This is the body-side half of a drone arm's folding joint; 8,000 a year. Datum: on the arm's axis, level with the fold axis; x outward, y toward the folding side, z up, in mm.

- Inner arm: 48 square, corners R14, ends at x -10, with tapped M4 holes in all four sides at x -28 and -72.
- Fold axis: upright at y 28, in pressed bushes of 8 diameter with 11 x 1 flanges. The moving eye is 38 high with its bush, radius 8.5 at its ends, and swings 142°.
- Outer arm: 40 tube from x 0, bonded into the moving half of the joint. That half carries the other half of the lock's thread, on the side where y is above 0.3, and a ring right round the tube from x 52.5.
- A lock sleeve runs on from x 14. Groove: 50.9 diameter, 2.6 wide at the tip, pitch 6, flanks 15°. Bore 48, then a cone from 47.4 to 45.4 over x 44.4 to 52. Its mouth widens by 1.8 per side over the first 5.

A 10 cable passes inside. Thrust brings 132 N m and 265 N upward. Outdoors, pesticide mist.

Socket, fork and half a thread in one piece make this a moulding, in PA6-GF30 for strength. The parting runs along the tongue's edges, so the half thread draws without an unscrewing core.

The socket has walls of about 3 mm and a pad under each of the eight screws. Two lugs, each 9 mm thick and 41 mm apart inside, leave the moving eye 1.5 mm on each side. If the pivot took the whole 132 N m, each lug would bear 132 / 0.050 = 2.64 kN, or 37 MPa on its 8 x 9 mm seat. Both are reamed in line after moulding, so the bushes share one axis.

A half-round tongue, 3.5 mm thick, cradles the tube and ends in the sleeve's cone, which squeezes it onto the tube. Its root is where bending peaks, so it thickens there in a 14 mm cove that fits inside the sleeve's widened mouth.

The flange is waffled with pockets, to avoid thick nylon that would sink and warp.

The model, in FreeCAD:

```python
"""Fixed hinge half."""

import math
import FreeCAD as App
import Part
from FreeCAD import Vector

DRAFT, SKIN_DRAFT, BORE_DRAFT = 0.6, 1.0, 0.5
LEAD_IN = 0.5
M4 = 4
CLEARANCE = {M4: 4.5}
RIB = 2.4
SOCKET_PLAY = 0.1
SOCKET_LAND = 8
STUB_END = 447
PIVOT_AT = 457
STUB, STUB_R = 48, 14
TUBE_D, TUBE_BORE = 40, 37  # the outer arm's tube: outside, bore
PIVOT_OFFSET = 28
HINGE_START, HINGE_WALL_X, HINGE_WALL = -84, -8, 3.3
HINGE_RIM = (4, 1.2)  # round the socket's mouth: wide, high
HINGE_SCREWS, HINGE_PAD_D, HINGE_PAD_TOP, BLANK_D, BLANK_TOP = (-72, -28), 9, 30, 18, 29
HINGE_FLANGE_X, HINGE_HALF, HINGE_FLANGE_R = 12, 29.5, 18
WAFFLE, WAFFLE_PITCH, WAFFLE_DEPTH = (6.8, 8.2), (8.8, 10.4), 17
CROWN_POCKET, CROWN_POCKET_Y, POCKET_FLOOR = (6.4, 7.5), -6.3, 23.5
LUG_Z, LUG_TOP, LUG_R, LUG_FLOOR = 20.5, HINGE_HALF, 8.5, 25
LUG_PLAN = [(HINGE_WALL_X, -2), (-0.2, -2), (-0.6, PIVOT_OFFSET + LUG_R), (-15, PIVOT_OFFSET + LUG_R), (-22, 28), (-38, 21), (-38, 13), (HINGE_WALL_X, 13)]
LUG_POCKETS = [[(-6, 1), (-2.4, 1), (-2.5, 9), (-6, 9)], [(-6, 11), (-2.5, 11), (-2.6, 21), (-6, 22.5)], [(-19.5, 27), (-8, 27), (-6, 34), (-13.6, 34)],
               [(-19.5, 17.5), (-8.5, 17.5), (-8.5, 24.5), (-19.5, 24.5)], [(-35, 17.5), (-22, 17.5), (-22, 25.2), (-35, 19.6)]]
SPLIT_GAP = 0.3
SHELL_R, CONE_START, CONE_END, CONE_R = 23.5, 46, 52, 22.7  # the sleeve's last 2 mm take up 0.27 of play on the radius
TONGUE_COVE, TONGUE_COVE_END = 14, 19.5  # thickens the tongue's root, inside the sleeve's mouth: radius, and where it runs out
KNUCKLE_R = 7
KNUCKLE_HALF = 18
KNUCKLE_COLLAR, KNUCKLE_PLAY = (13.8, 14.8), 0.4  # between these heights it swells to the lugs' radius, where the bush bears hardest
BUSH_D = 8
SLEEVE_AT = 14
LOCK_PITCH = 6
LOCK_FLANK = 15
LOCK_RIDGE = (25.2, 2.3)
ORIGIN, X_AXIS, Z_AXIS = Vector(0, 0, 0), Vector(1, 0, 0), Vector(0, 0, 1)


def level(z):
    """The horizontal plane at z."""
    return App.Placement(Vector(0, 0, z), App.Rotation())


def across(y):
    """The upright plane at y that looks toward -y, with x and z as its axes."""
    return App.Placement(Vector(0, y, 0), App.Rotation(X_AXIS, 90))


def along(x):
    """The upright plane at x that looks toward +x, with y and z as its axes."""
    return App.Placement(Vector(x, 0, 0), App.Rotation(Vector(1, 1, 1), 120))


def outline(corners, z=0, grow=0):
    """A closed wire at height z, grown all round. corners: x, y and radius of each, counterclockwise"""
    points = [Vector(x, y, z) for x, y, _ in corners]
    bends = []
    for i, (_, _, radius) in enumerate(corners):
        before = (points[i] - points[i - 1]).normalize().cross(Z_AXIS)
        after = (points[(i + 1) % len(points)] - points[i]).normalize().cross(Z_AXIS)
        miter = (before + after) * (1 / (1 + before.dot(after)))
        if radius:
            centre = points[i] - miter * radius
            middle = (before + after).normalize()
            bends.append([centre + way * (radius + grow) for way in (before, middle, after)])
        else:
            bends.append([points[i] + miter * grow])
    edges = []
    for bend, following in zip(bends, bends[1:] + bends[:1]):
        if len(bend) == 3:
            edges.append(Part.Arc(*bend).toShape())
        edges.append(Part.LineSegment(bend[-1], following[0]).toShape())
    return Part.Wire(edges)


def oblong(width, height, radius=0, at=(0, 0)):
    x, y = at
    return [(x + i * width / 2, y + j * height / 2, radius) for i, j in ((-1, -1), (1, -1), (1, 1), (-1, 1))]


def prism(corners, plane, height):
    """The outline on the plane drawn out straight by height."""
    solid = Part.Face(outline(corners)).extrude(Vector(0, 0, height))
    solid.Placement = plane
    return solid


def drafted(corners, plane, height, angle=DRAFT):
    """The outline on the plane drawn out by height, its sides leaning in by angle (out, if negative)."""
    grow = -abs(height) * math.tan(math.radians(angle))
    solid = Part.makeLoft([outline(corners), outline(corners, height, grow)], True, True)
    solid.Placement = plane
    return solid


def split(shape, point, direction):
    """What lies beyond the plane through point, on the side to which direction points."""
    return shape.common(Part.makeCylinder(200, 200, point, direction))


def post(d, at, z0, z1, angle=DRAFT):
    """An upright boss or core pin, d across at z0 and narrowing toward z1."""
    return Part.makeCone(d / 2, d / 2 - (z1 - z0) * math.tan(math.radians(angle)), z1 - z0, Vector(*at, z0))


def thread_turns(root, tip, flank, pitch, start, turns):
    """Whole turns of a right-hand thread about z, from the +x side at height start. tip: its radius and width."""
    crest, crest_width = tip
    root_width = crest_width + 2 * (crest - root) * math.tan(math.radians(flank))
    corners = [(root, -root_width / 2), (crest, -crest_width / 2), (crest, crest_width / 2), (root, root_width / 2), (root, -root_width / 2)]
    profile = Part.makePolygon([Vector(r, 0, z) for r, z in corners])
    helix = Part.Wire(Part.makeHelix(pitch, pitch, root).Edges)
    turn = helix.makePipeShell([profile], True, True)
    return [turn.translated(Vector(0, 0, start + k * pitch)) for k in range(turns)]


def stub_section(grow):
    return oblong(STUB + 2 * grow, STUB + 2 * grow, STUB_R + grow)


def stub_room(floor, length):
    """A drafted room along x; four lands without draft guide the stub and lie under its screws."""
    room = drafted(stub_section(2 * SOCKET_PLAY), along(floor), length, -BORE_DRAFT)
    land = Part.makeBox(abs(length), STUB, SOCKET_LAND, Vector(min(floor, floor + length), STUB / 2 + SOCKET_PLAY, -SOCKET_LAND / 2))
    return room.cut([land.rotated(ORIGIN, X_AXIS, turn) for turn in HINGE_SIDES])


SLEEVE_SEAT = along(SLEEVE_AT)
HINGE_SIDES = (0, 90, 180, 270)


def threaded_shell():
    """Half of the barrel that the sleeve closes: three turns of thread, then a cone"""
    bore = TUBE_D / 2
    root_x = HINGE_FLANGE_X - LEAD_IN
    sweep = math.asin((TONGUE_COVE_END - root_x) / TONGUE_COVE)
    cove = [Vector(TONGUE_COVE_END - TONGUE_COVE * math.sin(a), 0, SHELL_R + TONGUE_COVE * (1 - math.cos(a))) for a in (sweep, sweep / 2, 0)]
    rest = [(CONE_START, SHELL_R), (CONE_END, CONE_R), (CONE_END, bore), (0, bore), (0, SHELL_R), (root_x, SHELL_R)]
    sides = Part.makePolygon([cove[-1], *(Vector(x, 0, r) for x, r in rest), cove[0]])
    profile = Part.Face(Part.Wire([Part.Arc(*cove).toShape(), *sides.Edges]))
    shell = profile.revolve(ORIGIN, X_AXIS, 360)
    turns = [turn.transformed(SLEEVE_SEAT.toMatrix())
             for turn in thread_turns(SHELL_R - 0.3, LOCK_RIDGE, LOCK_FLANK, LOCK_PITCH, LOCK_PITCH, 3)]
    shell, *turns = [split(piece, Vector(0, -SPLIT_GAP, 0), Vector(0, -1, 0)) for piece in (shell, *turns)]
    return shell.fuse(turns).removeSplitter()


def hinge_socket():
    return stub_room(STUB_END - PIVOT_AT, HINGE_START)


def knuckle(grow):
    """The eye round the pivot with a collar at each end, grown all round."""
    foot, top = KNUCKLE_COLLAR
    upper = [(KNUCKLE_R + grow, foot - grow), (LUG_R + grow, top - grow), (LUG_R + grow, KNUCKLE_HALF + grow), (0, KNUCKLE_HALF + grow)]
    corners = [*upper, *[(r, -z) for r, z in reversed(upper)], upper[0]]
    profile = Part.Face(Part.makePolygon([Vector(r, PIVOT_OFFSET, z) for r, z in corners]))
    return profile.revolve(Vector(0, PIVOT_OFFSET, 0), Z_AXIS, 360)


def hinge_envelope():
    """What flanges and lugs keep within, seen along the arm."""
    corners = [(-HINGE_HALF, -HINGE_HALF, HINGE_FLANGE_R), (2 * PIVOT_OFFSET, -LUG_TOP, 0),
               (2 * PIVOT_OFFSET, LUG_TOP, 0), (-HINGE_HALF, HINGE_HALF, HINGE_FLANGE_R)]
    return prism(corners, along(HINGE_START), -2 * HINGE_START)


FLANGE_MIDDLE = (HINGE_FLANGE_X + HINGE_WALL_X) / 2
LUG_UNDERSIDE = (Vector(0, PIVOT_OFFSET - BUSH_D / 2, LUG_Z), Vector(0, -math.tan(math.radians(DRAFT)), 1))


def crown_pockets():
    """The floors of the pockets in the upper face of the fixed half's flange and lug: outline and height of each."""
    return [*(([(x, y, 0) for x, y in pocket], LUG_FLOOR) for pocket in LUG_POCKETS),
            *((oblong(*CROWN_POCKET, 1, (FLANGE_MIDDLE + side * WAFFLE_PITCH[0] / 2, CROWN_POCKET_Y)), POCKET_FLOOR) for side in (1, -1))]


def fixed_hinge_blank():
    """Socket for the stub, waffled flange, two ribbed lugs and the threaded tongue in which the tube lies."""
    flange_w, lean = HINGE_FLANGE_X - HINGE_WALL_X, math.tan(math.radians(DRAFT))

    barrel = prism(stub_section(HINGE_WALL), along(HINGE_START), -HINGE_START)
    barrel = barrel.fuse(prism(stub_section(HINGE_WALL + HINGE_RIM[1]), along(HINGE_START), HINGE_RIM[0])).removeSplitter()
    barrel = split(barrel, Vector(HINGE_WALL_X + LEAD_IN, 0, 0), Vector(-1, -lean, 0))
    barrel = barrel.cut(knuckle(KNUCKLE_PLAY))
    pads = [post(HINGE_PAD_D, (x, 0), STUB / 2, HINGE_PAD_TOP, 3).rotated(ORIGIN, X_AXIS, turn) for turn in HINGE_SIDES for x in HINGE_SCREWS]
    pads += [post(BLANK_D, (sum(HINGE_SCREWS) / 2, 0), STUB / 2, BLANK_TOP, 3).rotated(ORIGIN, X_AXIS, turn) for turn in HINGE_SIDES[::2]]
    barrel = barrel.fuse(pads).removeSplitter()

    plan = [(*point, LUG_R / 2 if point == LUG_PLAN[3] else 0) for point in LUG_PLAN]
    lug = drafted(plan, level(LUG_Z - LEAD_IN), HINGE_HALF - LUG_Z + 1, SKIN_DRAFT)
    lug = lug.fuse(post(2 * LUG_R + 0.2, (0, PIVOT_OFFSET), LUG_Z - LEAD_IN, HINGE_HALF, SKIN_DRAFT)).removeSplitter()
    lug = split(lug, *LUG_UNDERSIDE)

    # the ring on which tube and folding half bear when the arm is straight
    butt = Part.makeCylinder(SHELL_R - 0.3, -HINGE_WALL_X, Vector(HINGE_WALL_X, 0, 0), X_AXIS)
    butt = split(butt, Vector(0, -SPLIT_GAP, 0), Vector(-1, -lean, 0))
    butt = butt.cut(Part.makeCylinder(KNUCKLE_R + KNUCKLE_PLAY, 2 * LUG_Z, Vector(0, PIVOT_OFFSET, -LUG_Z)))

    core = Part.makeCylinder(SHELL_R, 2 * flange_w, Vector(-flange_w, 0, 0), X_AXIS)
    waffle = [drafted(oblong(*WAFFLE, 1, (FLANGE_MIDDLE + i * WAFFLE_PITCH[0], j * WAFFLE_PITCH[1])), across(-HINGE_HALF), -WAFFLE_DEPTH).cut(core)
              for i in (-0.5, 0.5) for j in (-2, -1, 0, 1, 2)]

    half = drafted(oblong(flange_w, 4 * HINGE_HALF, at=(FLANGE_MIDDLE, 0)), across(-SPLIT_GAP), HINGE_HALF)
    half = half.fuse([lug, lug.mirror(ORIGIN, Z_AXIS)]).removeSplitter()
    half = half.common(hinge_envelope())
    half = half.fuse(barrel).removeSplitter()
    half = half.fuse(butt).removeSplitter()
    half = half.cut(Part.makeCylinder(TUBE_BORE / 2, 2 * flange_w, Vector(-flange_w, 0, 0), X_AXIS))
    half = half.cut([Part.makeCylinder(TUBE_D / 2, flange_w, Vector(x, 0, 0), X_AXIS) for x in (0, -RIB - flange_w)])
    half = half.cut(hinge_socket())
    half = half.cut(drafted(stub_section(1.3), along(HINGE_START), 3 * LEAD_IN, 45))
    for turn in HINGE_SIDES[:2]:
        half = half.cut([Part.makeCylinder(CLEARANCE[M4] / 2, 4 * HINGE_HALF, Vector(x, 0, -2 * HINGE_HALF)).rotated(ORIGIN, X_AXIS, turn)
                         for x in HINGE_SCREWS])
    pockets = [drafted(floor, level(side * z), side * (HINGE_HALF + 1 - POCKET_FLOOR), -SKIN_DRAFT)
               for side in (1, -1) for floor, z in crown_pockets()]
    half = half.cut(waffle)
    half = half.cut(pockets)
    return half.fuse(threaded_shell()).removeSplitter()


blank = fixed_hinge_blank()

result = blank.cut(Part.makeCylinder(BUSH_D / 2, 4 * HINGE_HALF, Vector(0, PIVOT_OFFSET, -2 * HINGE_HALF)))
Part.show(result)
```
